Two lugs under the deck of a pallet truck carry the rocker that works its forks. Design the lug; the year's need is 600.

Take the rocker's pivot as datum. The deck's underside is 47.1 mm above it, and the deck's rear edge 35 mm behind it. The pivot is a 20 mm pin in a dry lined bush, 23 mm outside and 40 mm long. A crank swings on each side, its face 23.6 mm from the lug's middle, with shims between. The rocker's cross shaft, 38 mm thick, circles the pivot at a radius of 90 mm, behind the lug.

At full load the pin pushes with about 8 kN, mostly up toward the deck. Both lugs must end up in line although the frame warps by up to 2 mm as it is welded. The truck's side skirt has a 28 mm hole opposite each pivot.

The load goes straight up into the deck, so a plain block hung from it will do. I flame-cut it from 38.1 mm S235 plate, which nearly matches the 40 mm bush and leaves the bush 3.6 mm a side for shims and play. On 20 x 40 mm of bush, 8 kN make 10 MPa, which a dry lining bears.

The block widens from 44 mm at its foot to 70 mm just under the deck and meets it over 66 mm, which gives the weld length against fore-and-aft pushes. Its rear stands 32 mm behind the pivot, 3 mm short of the deck's edge. That is too narrow for the 6 mm fillet that a 16 mm deck asks for, so the block's rear top edge has a 6 mm bevel, flame-cut with the outline, and the seam goes into that. No corner is more than 62 mm from the pivot, and the cross shaft passes at 71. Below the pivot, rounded corners leave 10.5 mm of wall round the finished seat, or 8.5 mm where the warp puts it 2 mm lower in the block.

The 23 mm seat is reamed only after the frame's last seam, through the holes in the skirt. A lug welded in with a 23 mm hole would leave nothing to ream, and a reamer alone follows the hole it finds, so the lug is drilled to only 18 mm, and the program draws it so. A boring bar through both skirt holes then opens the two lugs in line to just under 23 mm and chamfers their mouths by 0.5 mm for the bush, and the reamer finishes them. The 2.5 mm a side covers the 2 mm of warp.

CAD program (CadQuery, mm):

```python
"""Rocker lug, as it is welded in."""

import cadquery as cq

T16 = 15.88
T38 = 38.1
BORE = 18  # bored in line and reamed to 23 for the bush after the frame's last seam
BEVEL = 6  # takes the seam near the deck's rear edge
ROCKER_AT = (50, 80)
ROCKER_ARM = (135, 60)
ROCKER_PIVOT = (ROCKER_AT[0] + ROCKER_ARM[0], ROCKER_AT[1] + ROCKER_ARM[1])
DECK_Z = 203

top = DECK_Z - T16 - ROCKER_PIVOT[1]
lug = (
    cq.Workplane("XZ")
    .polyline([(-32, top - BEVEL), (-22, -22), (22, -22), (40, top), (BEVEL - 32, top)])
    .close()
    .extrude(T38 / 2, both=True)
    .edges("|Y and <Z")
    .fillet(20)
    .faces("<Y")
    .workplane(origin=(0, 0, 0))
    .hole(BORE)
)

result = lug
```
